Deck over one front side of a driverless vehicle. Coordinates from the vehicle's middle, y forward; the left side is the mirror image. 60 a year, indoors.

- Skirts end at x = 850, y = 2750, corner radius 150.
- Neighbouring deck plates: one ends at y = 899.5; a hatch reaches x = 372 up to y = 1914.5; beyond it, a plate reaches x = 429.5.
- A fixture pad stands through the deck: x = 380 to 480, y = 1035 to 1385.
- Supports: beam x = 380 to 480, ending in a crossbeam y = 2100 to 2160; rails x = 808 to 848 and y = 2708 to 2748. M5 threads at x = 828, y = 1155, 1485, 1815, 2145, 2380, 2405; at x = 450, y = 925, 1625, 2025.
- Stop button, 22 mm: (710, 2607). Beacon: cable (795, 2540), M4 from below (785, 2522/2558). M16 lifting eye: (463, 2180).
- A 100 kg person steps anywhere.

A person on the free inner edge, ahead of the crossbeam, decides the thickness. The span is 548 mm: 1 kN × 548/4 = 137 N m on a strip half as wide. At 4 mm that is 187 MPa, with some 11 mm of sag; at 3 mm, 333 MPa would bend S235 for good. So it is 4 mm S235.

The plate is flat, with plain holes and no countersinks. Turned over, it fits the left side, so one laser program makes all 60.

Its inner edge follows the neighbours with 1 mm seams: x = 373 beside the hatch, then 430.5. The opening for the fixture pad leaves 7 mm round it and is open toward the hatch, so the plate can slide out sideways past the pad. The outer corner has the skirts' 150 mm radius.

Nine 5.5 mm holes hold it down. The others are 22.3 mm for the button, 10 and 4.5 mm for the beacon, and 17.5 mm for the eye.

The model, in FreeCAD:

```python
"""Front wing."""

import FreeCAD as App
import Part
from FreeCAD import Vector

SIDES = (-1, 1)  # left, right; or rear, front
CLEAR = {3: 3.4, 4: 4.5, 5: 5.5, 6: 6.6, 8: 9, 10: 11, 16: 17.5}
LENGTH = 5500
WIDTH = 1700
CORNER_R = 150
DECK_T, SKIRT_T, SEAM, SKIN_SCREW = 4, 2, 1, 5
END_Y = LENGTH / 2
SIDE_X = WIDTH / 2
DECK_SEAM_X, WING_SEAM_Y = 430, 900
HATCH_W, HATCH_L = 745, 1015  # the wheel's hatch, from seam to seam
BEACON_X, BEACON_Y, STOP_X, STOP_Y = 810, 2540, 710, 2607
BEACON_SCREWS, BEACON_LEAD = ((-25, -18), (-25, 18)), -15  # inboard of the side rail
EYE_X, EYE_YS, EYE_THREAD = 463, (-2330, 2180), (16, 27)
BUTTON_HOLE = 22.3
BEAM_W = 100
BEAM_X = 430
BEAM_YS = (-2250, 2100)
BEAM_Y = sum(BEAM_YS) / 2
BEAM_IN = BEAM_X - BEAM_W / 2
RAIL = 40
RAIL_X = SIDE_X - SKIRT_T - RAIL / 2
DECK_RAIL_YS = [s * y for s in SIDES for y in (*range(165, 2146, 330), 2380, 2405)]
WING_BEAM_YS = [BEAM_Y + s * y for s in SIDES for y in (250, 1000, 1700, 2100)]
DECK_BEAM_DX = 20
WING_SCREWS = [(RAIL_X, y) for y in DECK_RAIL_YS] + [(BEAM_X + DECK_BEAM_DX, y) for y in WING_BEAM_YS]
SEAT_YS, SEAT_PAD, SEAT_PAD_DY = (-1440, 1240), (100, 350), -30


def between(points, y0, y1):
    return [p for p in points if y0 < p[1] < y1]


def corner_holes(end):
    return [(STOP_X, end * STOP_Y, BUTTON_HOLE), (BEACON_X + BEACON_LEAD, end * BEACON_Y, 10), *((BEACON_X + x, end * BEACON_Y + y, CLEAR[4]) for x, y in BEACON_SCREWS)]


y0 = WING_SEAM_Y + SEAM / 2
y1 = END_Y
extra = [*corner_holes(1), (EYE_X, EYE_YS[1], CLEAR[EYE_THREAD[0]])]

x0 = DECK_SEAM_X + SEAM / 2
wing = Part.makeBox(SIDE_X - x0, y1 - y0, DECK_T, Vector(x0, y0, 0))
x0 = (HATCH_W + SEAM) / 2
inner = Part.makeBox(SIDE_X - x0, HATCH_L - SEAM, DECK_T, Vector(x0, y0, 0))  # reaches in to the wheel's hatch
wing = wing.fuse(inner).removeSplitter()
corner = [e for e in wing.Edges if e.CenterOfMass.x > SIDE_X - 1 and e.CenterOfMass.y > END_Y - 1]
wing = wing.makeFillet(CORNER_R, corner)

seat_w, seat_l = 2 * SEAT_PAD[0] + 14, SEAT_PAD[1] + 14
seat = Part.makeBox(seat_w, seat_l, DECK_T, Vector(BEAM_IN - seat_w / 2, SEAT_YS[1] + SEAT_PAD_DY - seat_l / 2, 0))
seat = seat.makeFillet(6, [e for e in seat.Edges if e.BoundBox.ZLength > DECK_T / 2])
wing = wing.cut(seat)

holes = [(x, y, CLEAR[SKIN_SCREW]) for x, y in between(WING_SCREWS, y0, y1)] + extra
wing = wing.cut([Part.makeCylinder(d / 2, DECK_T, Vector(x, y, 0)) for x, y, d in holes])

result = wing
Part.show(result)
```
